Drives slide into a server's front in narrow plastic carriers. The slits between the carriers leak radio noise, so each side of a carrier needs a conductive bridge that also earths the drive's metal case.

Datum: the carrier's flat side, and that side's rear edge.
- The side reaches 9.4 mm forward of the edge and offers 22 mm of clear height.
- The drive's case starts 7.7 mm behind the edge, level with the carrier's side. It is of painted aluminium.
- The next carrier's side is 2.5 mm away and bears the same part, facing this one. On outer sides a steel wall stands 1.25 mm away.
- The carrier slides in rearwards and out forwards past these neighbours, and must not snag either way.
- No holes may be made in the carrier's side.
- 12,000 a year.

One shape serves both neighbours if, as fitted, it fills half the 2.5 mm slit: it then touches either the steel wall or its twin. At 12,000 a year a progressive die is worth its cost. The material is 0.1 mm stainless spring steel, and the strip is glued on, since holes are ruled out.

A spine 2 mm wide and 16.8 mm long lies along the rear edge of the carrier's side. From it four fingers, each 3 mm wide at 4.6 mm pitch, run forward and bow out to 1.5 mm. They slope outwards towards the front, so they are pressed flat as the carrier goes in. Their tips turn back in, which does the same on the way out.

The two middle fingers also have tails to the rear. Each bows out over the gap behind the carrier, dips 0.5 mm inside the plane of the side, and presses on the drive's case 9.5 mm behind the edge. Its tip lifts by 0.7 mm, to 0.2 mm outside that plane, so that the case slides under it. With the drive in, the tip stands 0.9 mm out. On the carrier's way in it clears the steel wall by 0.35 mm and the next carrier's fingers by 0.1 mm; if the carriers lean closer, it rides over those fingers' turned-in tips. If a carrier leans more than 0.35 mm towards the steel wall, though, the tip catches on that wall's front edge, so this must be tried on samples.

The program draws the strip free, as the die must make it. A strip made to its fitted shape would press on nothing: its fingers would reach only 1.25 mm, and its tails would just touch the case. So the fingers stand 0.25 mm beyond half the slit, and the case lifts the tails by 0.5 mm. Each finger then presses with about 0.5 N, at a bending stress of about 410 MPa, which half-hard strip bears. Each tail presses with only about 0.08 N, so its contact resistance must be measured on samples. Paint would insulate the tails, so the first 4 mm of the case's sides must be bare metal.

CAD program (OpenSCAD, mm):

```openscad
/* Carrier fingers, drawn free, before their neighbours press them. Stuck on the carrier's side at x = 0, whose rear edge lies at y = 11.5; y runs rearwards.
Four fingers bow out to the next carrier's strip or the steel wall, and two tails press on the drive's case. */

$fn = 96;

FOIL = 0.1;
DRIVE_T = 9.5;
DRIVE_PITCH = 12;
BACK_Y = [9.8, 11.5];

function row(first, pitch, count) = [for (k = [0 : count - 1]) first + pitch * k];

function left(d) = [-d.y, d.x];

// arc of radius r that rounds the corner between directions a and b
function bend(corner, a, b, r) =
    let (
        turn = atan2(cross(a, b), a * b),
        side = sign(turn),
        center = corner - a * r * tan(abs(turn) / 2) + left(a) * r * side,
        steps = ceil(abs(turn) * $fn / 360)
    )
    [for (k = [0 : steps])
        let (w = turn * k / steps)
        center - (left(a) * cos(w) - a * sin(w)) * r * side];

// one face of the sheet, whose other face lies t to the left
// the inside of each bend has radius r, the outside r plus the foil
function face(points, runs, t, r) = [
    points[0],
    for (i = [1 : len(points) - 2])
        let (a = runs[i - 1], b = runs[i])
        each bend(points[i], a, b, cross(a, b) * t < 0 ? r : r + abs(t)),
    points[len(points) - 1]
];

// Sheet that lies left of a line (right, if t is negative) and is bent at its corners.
module fold(span, line, t, r) {
    last = len(line) - 1;
    runs = [for (i = [0 : last - 1]) (line[i + 1] - line[i]) / norm(line[i + 1] - line[i])];
    far = [for (i = [0 : last])
        let (a = left(runs[max(i - 1, 0)]), b = left(runs[min(i, last - 1)]))
        line[i] + (a + b) * (t / (1 + a * b))];
    near_face = face(line, runs, t, r);
    far_face = face(far, runs, -t, r);

    translate([0, 0, span[0]])
        linear_extrude(height = span[1] - span[0])
            polygon(concat(near_face, [for (i = [len(far_face) - 1 : -1 : 0]) far_face[i]]));
}

// the fingers' rounded crests stand 0.25 beyond half the slit, and the tails dip 0.5 inside the plane of the side
reach = (DRIVE_PITCH - DRIVE_T) / 2 - FOIL + 0.28;
zs = row(-6.9, 4.6, 4);

union() {
    translate([0, 9.5, zs[0] - 1.5])
        cube([FOIL, BACK_Y[1] - 9.5, zs[3] - zs[0] + 3]);

    for (z = zs)
        fold([z - 1.5, z + 1.5],
             [[0, BACK_Y[1]], [0, 9], [reach, 5], [reach - 0.5, 3.8]],
             FOIL, 4 * FOIL);

    // the tails start within the strip
    for (z = [zs[1], zs[2]])
        fold([z - 1.5, z + 1.5],
             [[0, BACK_Y[0]], [0, 13], [0.6, 16], [-0.53, 21], [0.2, 22.5]],
             -FOIL, 4 * FOIL);
}
```
